A 25 kg battery slides into a robot from the side and plugs in at the far end. Something must keep it there and still come off by hand, without tools and without loose bits to lose. That is your part; 150 a year.

Datum: the pack's front face at the bay floor. The floor is 2 mm steel, can take threaded inserts from below, and runs on for 48 mm in front of the pack. Two slide rails, 160 mm apart in the clear, run along it past the pack's front and hold the pack 6 mm up. The pack's handle sticks out from 86 mm above the floor upward and must stay free to grip.

Take 250 N outward on the part, for sharp turns and knocks. The bay is dry but dusty.

An angle does the job: a foot on the floor and an upright against the pack. It is laser-cut from 3 mm S235, bent once and zinc-plated, since paint would wear off where the pack rubs.

The upright is 40 mm high. It overlaps the pack by 34 mm and stays 46 mm below the handle. With 250 N at its upper edge the bend sees less than 10 N m, about 44 MPa over the full width. That width is 150 mm, which leaves 5 mm beside each rail.

The foot is 45 mm long, inside the 48 mm of floor. Two 10.5 mm holes, 120 apart and 30 mm from the pack, take the clinched ferrules of captive M6 thumb screws. These turn by hand into nuts under the floor and stay in the latch when it is lifted away.

The model, in build123d:

```python
"""Battery latch. Comes off by two thumb screws, which stay in it."""

from build123d import *

SHEET = 3
THICK = 8
STOP_FOOT = 45
STOP_SCREWS = (120, 30)
FERRULE_D = 10.5


def moved_left(path, by, closed=False):
    """A path moved to its left, with mitred corners."""
    points = [Vector(p[0], p[1]) for p in path]
    ways = [(b - a).normalized() for a, b in zip(points, points[1:] + points[:1])]
    before, after = (ways[-1:] + ways[:-1], ways) if closed else (ways[:1] + ways[:-1], ways[:-1] + ways[-2:-1])
    moved = [p + Vector(-u.Y - v.Y, u.X + v.X) * (by / (1 + u.dot(v))) for p, u, v in zip(points, before, after)]
    return [(p.X, p.Y) for p in moved]


def outline(corners, soften=fillet):
    """A closed sketch; a third number rounds its corner to that radius."""
    area = sum(a[0] * b[1] - a[1] * b[0] for a, b in zip(corners, [*corners[1:], corners[0]]))
    with BuildSketch() as sketch:
        Polygon(*[c[:2] for c in corners[::1 if area > 0 else -1]], align=None)
        for c in corners:
            if len(c) > 2 and c[2]:
                soften(sketch.vertices().sort_by_distance(c[:2])[0], c[2])
    return sketch.sketch


def bent_faces(path, t, radius):
    """The corners, with their radii, of both faces of a bent sheet that lies left of path."""
    left = [None, *[(b[0] - a[0]) * (c[1] - b[1]) > (b[1] - a[1]) * (c[0] - b[0]) for a, b, c in zip(path, path[1:], path[2:])], None]
    right_face = [(*p, 0 if turn is None else radius + t * turn) for p, turn in zip(path, left)]
    left_face = [(*p, 0 if turn is None else radius + t * (not turn)) for p, turn in zip(moved_left(path, t), left)]
    return right_face, left_face


def strip(path, t, radius=None):
    """The section of a bent sheet that lies left of path."""
    right_face, left_face = bent_faces(path, t, radius or t)
    return outline(right_face + left_face[::-1])


def holes(plane, spots, d, reach=THICK):
    """Round holes through what lies within reach of the plane."""
    with Locations(plane), Locations(*spots):
        Cylinder(d / 2, 2 * reach, mode=Mode.SUBTRACT)


def angle_bracket(foot, high, wide, t):
    """An angle whose back lies on x = 0 and whose foot points to -x."""
    extrude(Plane.XZ * strip([(-foot, 0), (0, 0), (0, high)], t), amount=wide / 2, both=True)


STOP_SPOTS = [(-STOP_SCREWS[1], s * STOP_SCREWS[0] / 2) for s in (-1, 1)]

with BuildPart() as latch:
    angle_bracket(STOP_FOOT, 40, STOP_SCREWS[0] + 30, SHEET)
    holes(Plane.XY, STOP_SPOTS, FERRULE_D)

result = latch.part
```
